This block joins the socket's pyramid adapter to the knee axle of an above-knee prosthesis. Datum: knee axis at mid-width; x rearward, z up, mm.

- Knee: two bushes, 13 across, 7.3 deep, flanges 22 × 2.3. Lined cheeks stand 42 apart, with a 1.5 washer each side, pegged at x ±10, z −10.5 (pegs 2.5 × 2).
- Adapter: base at z 18, 39 wide (40 beside the bolt), x −38 to 13. M10 bolt at x −9 in a steel sleeve 15 across, flanged at z −8. Two 5 mm dowels at x 8.5, y ±13.5.
- Catch: 27.2 wide, on an 8 mm pin at x −35.5, z 11; swings 18° forward. A 20 wide hook enters from below. A spring 5 across and 11 long as fitted presses on the catch's front at x −37.8, z −3.6.
- Strut: eye 4 wide, 5 mm pin at x 17, z 6.5.
- Bumper: 8 × 28, at x −46, meets a shelf at z −17.5. The release lever's 4 mm pin stands up from that shelf at x −38.5, mid-width, to z −11.
- Proof loads: 153 N m fore and aft at the adapter; 6.1 kN on the two bushes together; 3.3 kN on the catch pin; 3.9 kN on the bumper.
- Wet use; 1,500 a year.

Many neighbours meet in one small block, so I mould it in PA6-GF30; at 1,500 a year a mould costs less than milling every pocket. It is 39 mm wide, which leaves exactly the two washers' thickness between the linings.

Pockets from above and below keep the walls near 5 mm and let the catch, hook and strut through. The catch pin bears on about 5.3 mm of wall each side: 3.3 kN / (2 × 5.3 × 8) = 39 MPa.

The adapter's seat and the sleeve's seat are milled 26 mm apart. The sleeve is made 0.12 mm shorter, so the bolt first squeezes the plastic and then tightens on steel. Bush and pin bores are reamed after moulding.

One washer peg gets a round hole. The other gets a slot with 0.3 mm of freedom each way, which absorbs shrinkage but still stops rotation. The bumper's cradle is 0.6 mm deeper than the bumper needs, which leaves room for setting shims.

The part in build123d (millimetres):

```python
"""Upper block."""

import math
from build123d import *

DRAFT, CHEEK_DRAFT = 1, 0.6
SHUT_OFF_DRAFT = 3  # where the two halves of a mould shut on each other
WALL = 4.5
SHELF_Z = -17.5
BUSH_D = 13
FLANGE_D = 22
FRICTION_PEGS = [(-10, -10.5), (10, -10.5)]
FRICTION_PEG_D = 2.5
FRICTION_PEG_L = 2
FRICTION_PEG_SLIP = 0.3  # the rear peg sits in a slot, which takes up so much each way of the two mouldings' shrinkage
BLOCK_Y, BLOCK_ROUND = 19.5, 2
BLOCK_TOP, NOSE_LOW, BOLT_SEAT_Z, CHANNEL_Y = 18, -16, -8, 14.7
UPPER_BLOCK = [(0, 0, 22), (16.5, 6.5, 6), (10.6, 17.5, 2.5), (-27.5, -2, 26), (-49.5, -13, 3), (-17.3, -19, -3)]
HOOK_POCKET_X, HOOK_WAY_X, STRUT_SLOT_X, STRUT_SLOT_Y, RECESS, HUB_D = -20, -38.5, 9, 2.2, 1.6, 19
BUMPER_X, BUMPER_D, BUMPER_H, BUMPER_L, BUMPER_SQUEEZE = -46, 8, 7, 28, 0.1
SHIM_T = 0.2
SHIMS = 3
NOSE_CORES_X, NOSE_CORE_D, NOSE_CORE_PITCH, NOSE_CORE_TOP = -47, 3, 6.5, 10.5  # the nose would sink
FACING_STOCK = 0.4
BOLT_SLEEVE_D = 15
BOLT_FLANGE_Y = 10
DOWEL_X = 17.5
DOWEL_Y = 13.5
DOWEL_D = 5
DOWEL_HOLE = 8
CATCH_X = -33.2
CATCH_T = 4.6
CATCH_Y = 13.6
CATCH_PLAY = 0.4
CATCH_PIN_Z = 11
CATCH_PIN_HOLE = 7.95
CATCH_EYE_R = 6.5
CATCH_SPRING_Z = -3.6
CATCH_SEAT_L = 3
CATCH_ROOM_TOP = 2
CATCH_FRONT, CATCH_PIN_X = CATCH_X - CATCH_T, CATCH_X - CATCH_T / 2
CATCH_POCKET_X = CATCH_PIN_X - CATCH_EYE_R - CATCH_PLAY
PYRAMID_X = -9
BASE_FRONT = -29
BAR_Y = 10
STRUT_X = 17
STRUT_TOP = 6.5
STRUT_HOLE = 4.95
CATCH_SPRING = (0.5, 5, 8, 15, 11)  # the catch's spring: wire, outside, active coils, free length, fitted length; 3 N as fitted
SIDES = (1, -1)
CUT = Mode.SUBTRACT
RADIAL = Plane.XZ  # sketches of turned pieces: radius across, height up


def tan(degrees):
    return math.tan(math.radians(degrees))


def joined(bends):
    """A face from its bends, each a start, a middle and an end, with straight lines between them."""
    edges = []
    for (start, middle, end), following in zip(bends, bends[1:] + bends[:1]):
        if (end - start).length > 1e-6:
            edges.append(Edge.make_three_point_arc(start, middle, end))
        if (following[0] - end).length > 1e-6:
            edges.append(Edge.make_line(end, following[0]))
    return Face(Wire(edges))


def outline(corners):
    """A face from its corners (u, v) or (u, v, radius)."""
    points, bends = [Vector(*c[:2]) for c in corners], []
    for k, (p, corner) in enumerate(zip(points, corners)):
        r = corner[2] if len(corner) > 2 else 0
        back, on = (points[k - 1] - p).normalized(), (points[(k + 1) % len(points)] - p).normalized()
        half = math.radians(back.get_angle(on)) / 2
        bends.append((p + back * (r / math.tan(half)), p + (back + on).normalized() * (r / math.sin(half) - r), p + on * (r / math.tan(half))) if r else (p, p, p))
    return joined(bends)


def belt(circles):
    """A face bounded by arcs (u, v, radius) and their tangents, anticlockwise; a negative radius is hollow."""
    normals = [math.atan2(b[1] - a[1], b[0] - a[0]) - math.acos((a[2] - b[2]) / math.dist(a[:2], b[:2])) for a, b in zip(circles, circles[1:] + circles[:1])]
    bends = []
    for k, (u, v, r) in enumerate(circles):
        sweep = (normals[k] - normals[k - 1]) % math.tau - (math.tau if r < 0 else 0)
        bends.append(tuple(Vector(u + r * math.cos(t := normals[k - 1] + f * sweep), v + r * math.sin(t)) for f in (0, 0.5, 1)))
    return joined(bends)


def oblong(u, v, r=0):
    return outline([(min(u), min(v), r), (max(u), min(v), r), (max(u), max(v), r), (min(u), max(v), r)])


def drafted(axis, narrow, wide, u, v, r=0.8, draft=DRAFT):
    """A pocket or rib along x, y or z. It spans u and v, on the other two axes, at its narrow end, and grows by the draft toward the wide one."""
    grow = abs(wide - narrow) * tan(draft)
    plane = {"x": Plane.YZ.offset(wide), "y": Plane.XZ.offset(-wide), "z": Plane.XY.offset(wide)}[axis]
    face = plane * oblong((min(u) - grow, max(u) + grow), (min(v) - grow, max(v) + grow), r + grow)
    way = Vector(*[(narrow - wide) * (a == axis) for a in "xyz"])
    return Solid.extrude_taper(face if face.normal_at().dot(way) > 0 else -face, way, draft)


def rod(d, start, end, draft=0):
    """A round pin or hole; d holds at its start, and it grows by the draft toward its end."""
    way = Vector(end) - Vector(start)
    plane = Plane(start, z_dir=way)
    return Solid.make_cone(d / 2, d / 2 + way.length * tan(draft), way.length, plane) if draft else Solid.make_cylinder(d / 2, way.length, plane)


def across(d, x, z, half=40):
    return rod(d, (x, -half, z), (x, half, z))


def blind(d, depth, at, way):
    """A drilled hole with the drill's point."""
    tip = depth + d / 2 / tan(59)
    return Plane(at, z_dir=way) * Solid.revolve(RADIAL * outline([(0, 0), (d / 2, 0), (d / 2, depth), (0, tip)]), 360, Axis.Z)


def flanks(part):
    """The edges round a piece's two side faces."""
    faces = part.faces().filter_by(Plane.XZ).sort_by(Axis.Y)
    return faces[0].edges() + faces[-1].edges()


DOWELS = [(PYRAMID_X + DOWEL_X, side * DOWEL_Y) for side in SIDES]


def bush_core(side):
    """Half of the moulded bore for the knee's bushes, with stock for reaming."""
    return rod(BUSH_D - 0.7, (0, 0, 0), (0, side * (BLOCK_Y + 0.5), 0), CHEEK_DRAFT)


def peg_cores(side):
    """A round hole places the friction washer, and a slot that points at it keeps the washer from turning."""
    (front, z), (rear, _) = FRICTION_PEGS
    floor, depth = side * (BLOCK_Y - FRICTION_PEG_L - 0.5), side * (FRICTION_PEG_L + 1.5)
    slot = belt([(rear + end * FRICTION_PEG_SLIP, z, FRICTION_PEG_D / 2) for end in SIDES])
    return [rod(FRICTION_PEG_D, (front, floor, z), (front, floor + depth, z)), Solid.extrude(Plane.XZ.offset(-floor) * slot, (0, depth, 0))]


BUMPER_BACK = SHELF_Z - BUMPER_SQUEEZE + BUMPER_H
CRADLE_Z, CRADLE_W = BUMPER_BACK + SHIMS * SHIM_T, BUMPER_D - 4 * BUMPER_SQUEEZE
PYRAMID_SEAT_X = PYRAMID_X + BASE_FRONT - 0.3


def catch_spring_room():
    """Cored from above at its far end and from below at its mouth, which leaves the spring a floor and the nose its top. The mouth leans enough for its core to shut on those from above."""
    half, seat = CATCH_SPRING[1] / 2 + 0.2, CATCH_FRONT - CATCH_SPRING[4]
    return [drafted("z", CATCH_SPRING_Z - half, 25, (seat, seat + CATCH_SEAT_L), (-half, half), 0.4, CHEEK_DRAFT), drafted("z", CATCH_ROOM_TOP, NOSE_LOW - 1, (seat + CATCH_SEAT_L, CATCH_FRONT), (-half, half), 0.4, SHUT_OFF_DRAFT)]


machined = True

hub, wall, pocket = across(HUB_D, 0, 0), CHANNEL_Y - 0.3, CATCH_Y + CATCH_PLAY
stock = 0 if machined else FACING_STOCK
cradle = drafted("z", CRADLE_Z, NOSE_LOW - 1, (BUMPER_X - CRADLE_W / 2, BUMPER_X + CRADLE_W / 2), (-BUMPER_L / 2, BUMPER_L / 2), 0.5, CHEEK_DRAFT)
with BuildPart() as channel:  # between the round cheeks; a hub round each bush stands down into it
    add(drafted("z", BOLT_SEAT_Z, -30, (HOOK_WAY_X - 0.1, 30), (-CHANNEL_Y, CHANNEL_Y)))
    add(hub, mode=CUT)
    add(drafted("z", BOLT_SEAT_Z, -30, (-HUB_D / 2, HUB_D / 2), (-BOLT_FLANGE_Y - 0.2, BOLT_FLANGE_Y + 0.2)))
with BuildPart() as coring:  # beside the bolt, down to the hubs
    for side in SIDES:
        add(drafted("z", 2, 25, (-12, -2.2), (side * 10.2, side * CHANNEL_Y)))
    add(hub, mode=CUT)
    for side in SIDES:
        add(drafted("z", BOLT_SEAT_Z + WALL, 25, (HOOK_POCKET_X + 2.2, -HUB_D / 2 - 0.4), (side * 9, side * (CHANNEL_Y - 0.2))))
with BuildPart() as block:
    extrude(Plane.XZ * belt(UPPER_BLOCK), BLOCK_Y, both=True)
    fillet(flanks(block), BLOCK_ROUND)
    # In each side: a recess for the bush's flange, and a hole and a slot for the friction washer's pegs
    for side in SIDES:
        add(rod(FLANGE_D + 1, (0, side * (BLOCK_Y - RECESS), 0), (0, side * (BLOCK_Y + 1), 0), DRAFT), mode=CUT)
        add([bush_core(side), *peg_cores(side)], mode=CUT)
    # The pyramid's seat
    extrude(Plane.XY.offset(BLOCK_TOP + stock) * oblong((PYRAMID_SEAT_X + stock, 30), (-30, 30)), 10, dir=(0, 0, 1), taper=0 if machined else -DRAFT, mode=CUT)
    # From below: the channel, the bumper's cradle, the nose's cores, and the rear cored round the strut's ears
    add([channel.part, cradle], mode=CUT)
    if not machined:
        add(rod(2 * BOLT_FLANGE_Y - 1, (PYRAMID_X, 0, BOLT_SEAT_Z - stock), (PYRAMID_X, 0, BOLT_SEAT_Z)))
    add([rod(NOSE_CORE_D, (NOSE_CORES_X, k * NOSE_CORE_PITCH, NOSE_CORE_TOP), (NOSE_CORES_X, k * NOSE_CORE_PITCH, NOSE_LOW - 1), CHEEK_DRAFT) for k in SIDES], mode=CUT)
    for side in SIDES:
        y, half = side * 2 * NOSE_CORE_PITCH, NOSE_CORE_D / 2
        add(drafted("z", NOSE_CORE_TOP, NOSE_LOW - 1, (NOSE_CORES_X - half, CATCH_POCKET_X - 2), (y - half, y + half), 1.2, CHEEK_DRAFT), mode=CUT)
        add(drafted("z", 7.5, BOLT_SEAT_Z - 1, (HUB_D / 2 + 0.3, 17.5), (side * 6.6, side * (CHANNEL_Y - 0.5))), mode=CUT)
        add(drafted("z", 12.2, BOLT_SEAT_Z - 1, (13.2, 16.2), (side * 7, side * (CHANNEL_Y - 0.7))), mode=CUT)
        add(drafted("z", 14, BOLT_SEAT_Z - 1, (HUB_D / 2 + 0.5, 14), (side * 5.6, side * 8.6)), mode=CUT)
    # From above: the catch's pocket, with two shoulders that stop it; the hook's way; and the room for the catch's spring, which also clears the lever's pin
    add(drafted("z", BOLT_SEAT_Z, 25, (CATCH_POCKET_X, CATCH_X), (-pocket, pocket), 0.2, CHEEK_DRAFT), mode=CUT)
    add(drafted("z", CATCH_PIN_Z - CATCH_EYE_R - 1, 25, (CATCH_PIN_X, CATCH_X + 5), (-pocket - 0.2, pocket + 0.2), 0.2, CHEEK_DRAFT), mode=CUT)
    add(drafted("z", BOLT_SEAT_Z - 1, 25, (HOOK_WAY_X + 1, CATCH_X + 5), (-BAR_Y - 1.2, BAR_Y + 1.2), 0.4, CHEEK_DRAFT), mode=CUT)
    add(drafted("z", BOLT_SEAT_Z - 1, 25, (CATCH_X + 3, HOOK_POCKET_X), (-wall, wall), draft=CHEEK_DRAFT), mode=CUT)
    add(catch_spring_room(), mode=CUT)
    # From above: the strut's slot, the sleeve's hole and the coring round it
    add(drafted("z", BOLT_SEAT_Z - 1, 25, (STRUT_SLOT_X, 30), (-STRUT_SLOT_Y, STRUT_SLOT_Y), draft=CHEEK_DRAFT), mode=CUT)
    add(rod(BOLT_SLEEVE_D - 0.9, (PYRAMID_X, 0, BOLT_SEAT_Z - 1), (PYRAMID_X, 0, 25), CHEEK_DRAFT), mode=CUT)
    add([coring.part, drafted("z", HUB_D / 2 - 1, 25, (1.5, 5.8), (-8.8, 8.8)), drafted("z", HUB_D / 2 + 0.2, 25, (1.3, 3.5), (-CHANNEL_Y, CHANNEL_Y))], mode=CUT)
    add([rod(DOWEL_D - 0.6, (x, y, BLOCK_TOP - DOWEL_HOLE), (x, y, 25), CHEEK_DRAFT) for x, y in DOWELS], mode=CUT)
    if machined:
        add([across(BUSH_D, 0, 0), across(STRUT_HOLE, STRUT_X, STRUT_TOP), across(CATCH_PIN_HOLE, CATCH_PIN_X, CATCH_PIN_Z), rod(BOLT_SLEEVE_D, (PYRAMID_X, 0, BOLT_SEAT_Z - 0.1), (PYRAMID_X, 0, BLOCK_TOP))], mode=CUT)
        add([blind(DOWEL_D, DOWEL_HOLE, (x, y, BLOCK_TOP), (0, 0, -1)) for x, y in DOWELS], mode=CUT)

result = block.part
```
